2,000 times a year, a golf trolley's lower bag bow needs a socket on top of the boom, a stainless tube 30 mm across. Heights count from the boom's axis. The bow's round post is 11.92 mm thick, and its foot stands at 17 mm; a 3 mm slotted spring pin (ISO 8752, 3.3 to 3.5 mm thick until it is driven in), 5 mm above the foot, sticks out on one side, in use forward along the boom, to 9 mm from the post's axis, and an O-ring lies in a 2 mm groove 12 mm above the foot. In use the bow must not turn. For folding, the user lifts it by 3.5 mm and turns it a quarter, anticlockwise from above and no further, and it must not come out. The bag presses down with 220 N and forward with about 50 N, 70 mm above the boom's axis. Mud and rain are usual.

A round post asks for a turned socket: 304, to weld to the boom, 18 mm outside with a 12 mm bore. The wall is 3 mm and the post has 0.08 mm of play. The foot is cut to the tube's curve, and the bore's floor at 17 mm carries the bag's weight.

The socket ends at 35 mm. It holds 18 mm of the post, and the forward push bends the post at its mouth with only 50 x 35 mm = 1.8 N·m.

A slot 3.7 mm high, milled straight across one side, lets the pin make its quarter turn and stops it at both ends. Its roof keeps the post from coming out. At the working end a notch 3.6 mm wide leads down from the slot. The pin drops into it, and the bag's own weight keeps it there, without a spring or a latch.

Both are sized for a spring pin, not for a plain one of 3 mm. It has to be driven into the post through the notch, at up to 3.5 mm, and its free end stays thicker than 3 mm. In a notch of 3.1 mm and a slot of 3.2 mm it would jam: the notch would lack 0.4 mm and the slot 0.3 mm. The price is a little play: in the notch the bow can rock by less than 2° either way, at most 0.3 mm at the socket's outside.

The slot ends at 27.35 mm, below the O-ring's groove, so the ring seals the play above it.

The model, in CadQuery:

```python
"""Post socket. x points forward along the boom's axis, z up."""

import math
import cadquery as cq

LEAD_IN = 0.5
TUBE_D = 30
POST_D = 12
POST_SWIVEL = 90
POST_SOCKET_D, POST_SOCKET_TOP, POST_FLOOR = 18, 35, 17
POST_PIN = 3
POST_PIN_Z = 5
POST_LIFT, POST_NOTCH_W = 3.5, 3.6  # the spring pin is up to 3.5 thick as it is driven in through the notch


def cos(angle):
    return math.cos(math.radians(angle))


def window(length, width, z):
    """A round-ended slot along z, through the wall of a tube on its +x side."""
    return cq.Workplane("YZ", origin=(0, 0, z)).slot2D(length, width, 90).extrude(TUBE_D)


POST_SOCKET_FOOT = math.sqrt(TUBE_D**2 - POST_SOCKET_D**2) / 2 + 0.5
POST_SLOT_W, POST_SLOT_Z = POST_PIN + 0.7, POST_FLOOR + POST_PIN_Z + POST_LIFT
POST_SLOT_FLOOR = POST_D / 2 * cos(POST_SWIVEL / 2 + math.degrees(math.asin(POST_PIN / POST_D)))
POST_SOCKET_OUTSIDE = [(POST_SOCKET_D / 2, POST_SOCKET_FOOT), (POST_SOCKET_D / 2, POST_SOCKET_TOP - 2), (POST_SOCKET_D / 2 - 1.5, POST_SOCKET_TOP)]
POST_SOCKET_INSIDE = [(POST_D / 2 + LEAD_IN, POST_SOCKET_TOP), (POST_D / 2, POST_SOCKET_TOP - 1), (POST_D / 2, POST_FLOOR)]


def make_post_socket():
    socket = (
        cq.Workplane("XZ")
        .polyline([(0, POST_SOCKET_FOOT), *POST_SOCKET_OUTSIDE, *POST_SOCKET_INSIDE, (0, POST_FLOOR)])
        .close()
        .revolve(360, (0, 0, 0), (0, 1, 0))
    )
    tube = cq.Workplane("YZ").circle(TUBE_D / 2).extrude(TUBE_D / 2, both=True)
    slot = (
        cq.Workplane("XY")
        .box(POST_SOCKET_D, POST_SOCKET_D, POST_SLOT_W, centered=(False, True, True))
        .translate((POST_SLOT_FLOOR, 0, POST_SLOT_Z))
        .rotate((0, 0, 0), (0, 0, 1), POST_SWIVEL / 2)
    )
    return (
        socket.cut(tube)
        .cut(slot)  # the post's pin makes its quarter turn here
        .cut(window(POST_LIFT + POST_NOTCH_W, POST_NOTCH_W, POST_SLOT_Z - POST_LIFT / 2))  # and drops into this notch, where the bag's weight keeps it
    )


result = make_post_socket()
```
